Holds the outer side of a helicopter's spray tank, so that it stays on its saddles. Datum: the cross tube's axis, 13 mm from the tube's end.

- Cross tube: level, 20 mm outside, with a 4.2 mm hole from front to back at the datum.
- Tank: its flank stands 13 mm inboard of the datum. A dimple in it is centred 60 mm above the tube's axis.
- A rubber cap sits in the dimple: 16 mm outside, with a 10 mm hole 10 mm deep. The hole's floor belongs 20 mm inboard of the datum.
- Load: 80 N outward, one full tank's weight, at the cap; also some lift.
- The tank must come off for cleaning.
- Rain, crop chemicals. 400 a year.

The tank pushes outward on a 60 mm lever: 80 N × 60 mm = 4.8 N m. An upright 16 mm thick and 22 mm wide at the tube sees about 5 MPa from that, so sintered PA12 is strong enough. It also resists the chemicals and needs no mould for its crossing shapes.

A hub 28 mm across and 24 mm long, bored 20.3 mm, slides over the cross tube. It ends 1 mm short of the tank's flank. Two flat seats, 29 mm apart, take the head and nut of a cross bolt, so the post unbolts and slides off to free the tank's outer side.

The peg is 10 mm across and ends 20 mm inboard. For its last 10 mm it carries the rubber cap; behind that it thickens to 15.5 mm, which stops the cap and stiffens the root. The upright also runs 36 mm below the tube's axis.

The part in build123d (millimetres):

```python
"""Tank post."""

from functools import cache
from build123d import *

X = Vector(1, 0, 0)
Y = Vector(0, 1, 0)
GLUE_GAP = 0.3  # on the diameter of the cross tube in the hub; it stays dry here, so that the post slides off
CROSS_D = 20
CROSS_Z = 152
TANK_Y = 180
TANK_PEG_Z = 212
TANK_DIMPLE_Y = 69
PEG_D = 10
BUFFER_T = 5
BUFFER_SQUEEZE = 1
FEATURES = {}  # for each finished piece: its holes, its shape before them, and its turned profile


def done(p):
    """The finished piece of builder p."""
    FEATURES[p.part] = {"holes": getattr(p, "holes", []), "blank": getattr(p, "blank", p.part), "profile": getattr(p, "profile", None)}
    return p.part


def outline(points):
    """A sketch through corners (x, y) or (x, y, radius)."""
    with BuildSketch() as sketch:
        with BuildLine():
            Polyline(*[q[:2] for q in points], close=True)
        make_face()
        for q in points:
            if len(q) > 2:
                fillet(sketch.vertices().sort_by_distance((*q[:2], 0))[0], q[2])
    return sketch.sketch


def slab(points, z0, z1, plane=Plane.XY, mode=Mode.ADD):
    extrude(plane.offset(z0) * outline(points), z1 - z0, dir=plane.z_dir, mode=mode)


def boss(start, way, d, length, mode=Mode.ADD):
    with Locations(Plane(origin=start, z_dir=way)):
        Cylinder(d / 2, length, align=(Align.CENTER, Align.CENTER, Align.MIN), mode=mode)


def recess(start, way, d, length):
    boss(start, way, d, length, Mode.SUBTRACT)


SIDE_VIEW = Plane.XZ  # sketches in x and z; its offsets count toward -y
POST_Y = TANK_Y + 93
POST_HUB_D = 28
PEG_TIP_Y = TANK_DIMPLE_Y + BUFFER_T - BUFFER_SQUEEZE  # from the tank's middle


@cache
def make_tank_post():
    """Its capped peg stands in the dimple in the tank's outer side, and keeps the tank on its saddles. y points outward."""
    z, y = TANK_PEG_Z - CROSS_Z, TANK_Y + PEG_TIP_Y - POST_Y
    with BuildPart() as p:
        slab([(-7, -36, 4), (7, -36, 4), (11, 0), (9, z + 10, 8), (-9, z + 10, 8), (-11, 0)], -8, 8, SIDE_VIEW)
        boss((0, -12, 0), Y, POST_HUB_D, 24)
        boss((0, y, z), Y, PEG_D, -y)
        boss((0, y + PEG_D, z), Y, 15.5, -y - PEG_D)
        boss((-POST_HUB_D / 2 - 0.5, 0, 0), X, 10, POST_HUB_D + 1)  # flat seats for the bolt and its nut
        recess((-POST_HUB_D, 0, 0), X, 4.3, 2 * POST_HUB_D)
        recess((0, -12, 0), Y, CROSS_D + GLUE_GAP, 24)
    return done(p)


result = make_tank_post()
```
